A silane flow controller needs an end connection that joins its steel body to a 1/4 inch face seal line; 8,000 are needed a year. Measured from the body's end face, the port is M12 x 1, threaded 9.9 mm deep, with an O-ring of 12 x 1.5 mm in a recess 15.7 mm across and 1.15 mm deep. Inside, it must end 9.8 mm deep; the inlet one presses a wave washer of 10.6 mm outside and 8.4 mm bore against a filter. Outside, the seal bead's crest stands 23.5 mm from the face. The standard end has a 4.6 mm bore, a bead on 7.85 mm standing 0.4 mm proud, a nose 12.2 mm across and 4.8 mm long, a 9/16-18 UNF thread, and wrench flats starting 15.7 mm from the crest. It holds 64 bar, a thrust of 1,240 N, and must stay clean in silane and vacuum.

Silane and vacuum call for 316L, and the wrench flats suggest turning from hexagon bar, then electropolishing. I take 11/16 inch bar, 17.46 mm across flats. Its 17.2 mm seat face covers the 15.7 mm recess with 0.75 mm of metal all round; 5/8 inch bar would leave less than 0.1 mm.

Only this face may seat. The 12 mm land that centres the O-ring is therefore 0.9 mm long, 0.25 mm short of the recess floor. A 10.6 mm relief between this land and the M12 thread lets the tool run out. The neck there has π/4 × (10.6² − 4.6²) = 72 mm², so 1,240 N gives 17 MPa.

The inner end opens to 8.6 mm in a funnel, which leaves a flat rim for the wave washer and spreads the gas over the filter. A second funnel leads from the bead's inner foot to the 4.6 mm bore.

The part in build123d (millimetres):

```python
"""Fitting."""

from math import cos, radians
from build123d import *

BODY_L = 77
OVER_ENDS = 124
PORT_M = 12
SEAL_M = 14.29
SEAL_BORE = 4.6
BEAD_D, BEAD_H, BEAD_W, BEAD_R = 7.85, 0.4, 1.6, 1
NOSE_D, NOSE_L, THREAD_END, HEX_FROM_TIP = 12.2, 4.8, 13, 15.7
FITTING_AF, FITTING_L = 17.46, (OVER_ENDS - BODY_L) / 2  # 11/16 inch bar
HEX_L, HEX_FACE_D = FITTING_L - HEX_FROM_TIP, 17.2
STUB_D, STUB_RELIEF, STUB_THREAD, STUB_L, STUB_MOUTH = 10.6, 2.4, 8.4, 9.8, 8.6  # the thread is as strong as its hollow neck
STUB_LAND = 0.9  # under the O-ring, short of the gland's floor: only the hexagon seats
CUT = Mode.SUBTRACT


def turned(points, mode=Mode.ADD):
    """Revolves a contour of (diameter, z), closed along the axis."""
    with BuildSketch(Plane.XZ, mode=Mode.PRIVATE) as section:
        Polygon((0, points[0][1]), *[(d / 2, z) for d, z in points], (0, points[-1][1]), align=None)
    revolve(section.sketch, Axis.Z, mode=mode)


def hexagon(af, z0, z1, mode=Mode.ADD):
    with BuildSketch(Plane.XY.offset(z0), mode=Mode.PRIVATE) as section:
        RegularPolygon(af / 2, 6, major_radius=False)
    extrude(section.sketch, z1 - z0, mode=mode)


HEX_CORNERS = FITTING_AF / cos(radians(30))
SEAL_END = [(NOSE_D - 0.6, FITTING_L - BEAD_H), (NOSE_D, FITTING_L - BEAD_H - 0.3), (NOSE_D, FITTING_L - NOSE_L),
            (SEAL_M, FITTING_L - NOSE_L - 0.8), (SEAL_M, FITTING_L - THREAD_END)]
STUB_END = [(STUB_D - 0.4, -STUB_L), (STUB_D, 0.2 - STUB_L), (STUB_D, -STUB_THREAD), (PORT_M, 0.7 - STUB_THREAD), (PORT_M, -STUB_RELIEF)]
HEX_BREAK = (HEX_CORNERS + 0.5, 0.7)  # diameter and depth of the chamfers on the hexagon
SEAL_FUNNEL = [(BEAD_D - BEAD_W, FITTING_L - BEAD_H), (SEAL_BORE, FITTING_L - 1.5)]
STUB_FUNNEL = [(STUB_MOUTH, -STUB_L), (SEAL_BORE, 2 - STUB_L)]

with BuildPart() as fitting:
    d, deep = HEX_BREAK
    turned([*STUB_END, (STUB_D, -STUB_RELIEF), (STUB_D, -STUB_LAND), (PORT_M, -STUB_LAND), (PORT_M, 0),
            (HEX_FACE_D, 0), (d, deep), (d, HEX_L - deep), (HEX_FACE_D, HEX_L),
            (NOSE_D, HEX_L), (NOSE_D, FITTING_L - THREAD_END), *SEAL_END[::-1]])
    hexagon(FITTING_AF, -STUB_L, FITTING_L, Mode.INTERSECT)
    with Locations((0, 0, FITTING_L - BEAD_R)):
        Torus(BEAD_D / 2, BEAD_R)
    turned(STUB_FUNNEL + SEAL_FUNNEL[::-1], CUT)

result = fitting.part
```
